- Seven of these stand evenly round a fan's axis and take the swirl out of its air before it turns outward through a slot.
- Datum: the fan's axis, and the slot's front (x aft).
- The duct's inside radius is 265 mm. The eight fan blades end at about x −159.
- A round wire guard, 6.5 mm thick, rests on the vanes' rear edges from radius 100 to 265 mm and must end ahead of the slot.
- Behind, a cone with a flat nose of about 82 mm radius begins at x 10.
- The fan takes about 11 N·m.
- Spray mist and dust; 1,400 a year.

Taking out the swirl means bearing the fan's torque: 11 N·m over seven vanes at a mean radius of 0.17 m is about 9 N each. A flat sheet of 1.5 mm DC01, welded to the duct along 97 mm, sees some 24 MPa at that weld. It lies in a plane through the axis, so it needs no bend, only laser cutting.

The front edge at x −105 keeps about 50 mm clear of the blades. The outer part ends at x −8: the 6.5 mm guard then sits on it and still stops 1.5 mm ahead of the slot.

Nearer the axis the vane runs on to x 10 and meets the cone's flat nose. It stops there at radius 80, inside the nose's edge, and a slope leads up to radius 100 where the guard begins. The inner edge is at radius 45. Seven vanes behind eight blades also never meet all the blades at once.

CAD program (build123d, mm):

```python
"""Vane. x runs aft from the slot's front, y outward from the fan's axis. Ahead of the vanes about 50 mm stay free, so that the fan can slide aft with its shaft for service."""

import math
from build123d import *

SKIN = 1.5
SHROUD_R = 265
SLOT_W = 95
CONE_H = 85
CONE_TOP_R = 85
VANE_L = 105
VANE_END = 8


def outline(corners):
    """A face on XY through corners (x, y) or (x, y, radius)."""
    ends, edges = [], []
    for before, corner, after in zip([corners[-1], *corners], corners, [*corners[1:], corners[0]]):
        p = Vector(corner[:2])
        if len(corner) == 2:
            ends.append((p, p))
            continue
        u, v = (Vector(before[:2]) - p).normalized(), (Vector(after[:2]) - p).normalized()
        half = math.acos(u.dot(v)) / 2
        leg = corner[2] / math.tan(half)
        ends.append((p + u * leg, p + v * leg))
        edges.append(Edge.make_three_point_arc(p + u * leg, p + (u + v).normalized() * corner[2] * (1 / math.sin(half) - 1), p + v * leg))
    edges += [Edge.make_line(a[1], b[0]) for a, b in zip(ends, [*ends[1:], ends[0]]) if (a[1] - b[0]).length > 1e-6]
    face = Face(Wire.combine(edges)[0])
    return face if face.normal_at().Z > 0 else -face


tip = SLOT_W - CONE_H
with BuildPart() as vane:
    corners = [(-VANE_L, 45), (tip, 45), (tip, CONE_TOP_R - 5), (-VANE_END, CONE_TOP_R + 15), (-VANE_END, SHROUD_R), (-VANE_L, SHROUD_R)]
    extrude(outline(corners), SKIN / 2, both=True)

result = vane.part
```
